The right index finger fires an underwater camera by pulling a small lever beside the handle. This piece joins the finger lever to the shaft that enters the housing. 400 a year, always wet with seawater.

Measure from the thrust washer it runs on:
- shaft 4.95 mm in diameter, ending 15.3 mm up, with a flat 0.5 mm deep and 5.5 mm long, centred 11 mm up;
- finger lever with an M5 stud 6.5 mm long and a 9 mm shoulder, its axis 22 mm up so that the hand on the handle reaches it, pointing away from the shaft's flat;
- two rubber marking rings, 16 mm bore and 2 mm cord.

The lever swings 18 degrees between stops elsewhere. A finger presses with up to 25 N, 32 mm from the axis: 0.8 Nm.

The finger lever sits 22 mm up but the shaft ends at 15.3 mm, so the hub is longer than its shaft: 29 mm, and 20 mm in diameter. The 5 mm bore stops at 16.6 mm. Above it the metal is solid, and the M5 hole for the stud can run 12 mm deep without meeting the shaft.

An M4 set screw goes in 11 mm up, on the side opposite the finger, where the flat is. It passes the 0.8 Nm to the shaft.

The marking rings lie in grooves 2 mm wide and 2 mm deep, at 16.5 and 26.5 mm, clear of both cross holes. The hub is turned, knurled and reamed from 6061 bar, its cross holes are tapped in a jig, and it is anodised against seawater.

CAD program (CadQuery, mm):

```python
"""Shutter hub."""

import cadquery as cq

GLAND_H = 6.2
BORE_D = 5
TRIM_CORD = 2
LEVER_TOP = 22
LEVER_HUB_D = 20
SHUTTER_HUB_L = 29
FINGER_Z = 11
SHUTTER_FINGER_Z = 22
SHUTTER_RINGS = (16.5, 26.5)
LEVER_HUB_DEEP = LEVER_TOP - GLAND_H + 0.8
FINGER_M = 5
FINGER_HOLE = 12


def groove(d, z, wide):
    """A groove down to diameter d, centred on z."""
    return (
        cq.Workplane("XY", origin=(0, 0, z - wide / 2))
        .circle(d / 2 + 10)
        .circle(d / 2)
        .extrude(wide)
    )


d = LEVER_HUB_D
length = SHUTTER_HUB_L
bore = BORE_D
deep = LEVER_HUB_DEEP
rings = SHUTTER_RINGS
finger = SHUTTER_FINGER_Z
screw = FINGER_Z

hub = cq.Workplane("XY").circle(d / 2).extrude(length).faces(">Z").edges().chamfer(1)
for z in rings:
    hub = hub.cut(groove(d - 2 * TRIM_CORD, z, TRIM_CORD))
hub = hub.cut(cq.Workplane("XY").circle(bore / 2).extrude(deep))
hub = hub.cut(
    cq.Workplane("YZ", origin=(d / 2, 0, finger)).circle(FINGER_M / 2).extrude(-FINGER_HOLE)
)
hub = hub.cut(cq.Workplane("YZ", origin=(-d / 2, 0, screw)).circle(4 / 2).extrude(d / 2))

result = hub
```
